The column of a robot arm has two upright plates, each 6 mm thick with their middles 83 mm apart, and a pair of these pieces, front and back, must tie them together against 57 N m of twist about the upright axis. Each piece lies on the plates' edges, 33.5 mm from that axis, where M3 threads wait 61, 76, 138 and 174 mm below the shoulder's centre. A cover swings between the plates with a radius of 70 mm about the shoulder, out to 29 mm either side of the middle, leads from the motors must come out between the plates lower down, the column's shell closes over everything, and 24 pieces are needed annually.

Two plates joined only at their foot twist easily. Closed front and back they form a box, and the pieces that close it work only in their own plane. A flat 3 mm sheet of 6061, laser-cut, is enough.

The box encloses about 83 by 70 mm, so 57 N m makes a shear flow of 4.9 N/mm. Over 124 mm of edge that is about 610 N, shared by four screws.

The top edge dips to 64 mm below the shoulder in the middle, because the swinging cover reaches 61 mm there. Ears at both sides rise to 56 mm, round the top screws.

A window 50 mm wide, open at the bottom, lets the leads out. It leaves a bridge 22 mm deep and two legs 19 mm wide. The window's upper corners have a 10 mm radius.

The window breaks the shear flow, so the sheet carries it round as a frame. At the window's edge, 25 mm from the middle, the 610 N bend the bridge with 15 N m, or 63 MPa. Sideways the flow makes 407 N over 83 mm; each leg takes half of it at its lowest screw, 88 mm below the bridge, which is 18 N m, or just under 100 MPa. 6061-T6 yields at about 275 MPa.

The model, in CadQuery:

```python
"""Column web. One on each side ties the column's plates into a box. It dips under the cover that swings about the shoulder, and the leads pass its window.
It is drawn lying flat: x runs across the column from its middle, y is the height above the shoulder's centre, and z runs outward from the plates' edges."""

import cadquery as cq

CLEAR = {2: 2.4, 2.5: 2.9, 3: 3.4, 4: 4.5, 5: 5.5, 6: 6.6, 8: 9}
PLATE_IN = 38.5
PLATE_OUT = 44.5
WEB_T, WEB_EARS, WEB_BRIDGE, WEB_BOTTOM, WEB_WINDOW, WEB_SCREW_Z = 3, -56, (-64, -86), -180, 25, (-61, -76, -138, -174)
BALL_HALF = 28
WEB_SCREW_Y = (PLATE_IN + PLATE_OUT) / 2
WEB_SCREWS = [(side * WEB_SCREW_Y, z) for side in (1, -1) for z in WEB_SCREW_Z]

half = PLATE_OUT - 0.2
outline = [
    (BALL_HALF + 2, WEB_BRIDGE[0]),
    (PLATE_IN - 2, WEB_EARS),
    (half, WEB_EARS),
    (half, WEB_BOTTOM),
    (WEB_WINDOW, WEB_BOTTOM),
    (WEB_WINDOW, WEB_BRIDGE[1]),
]
outline += [(-x, y) for x, y in reversed(outline)]

web = (
    cq.Workplane("XY")
    .polyline(outline)
    .close()
    .extrude(WEB_T)
    .edges("|Z")
    .edges(cq.selectors.BoxSelector(
        (-WEB_WINDOW - 1, WEB_BRIDGE[1] - 1, -1),
        (WEB_WINDOW + 1, WEB_BRIDGE[1] + 1, WEB_T + 1),
    ))
    .fillet(10)
    .faces(">Z")
    .workplane(origin=(0, 0, 0))
    .pushPoints(WEB_SCREWS)
    .hole(CLEAR[3])
)

result = web
```
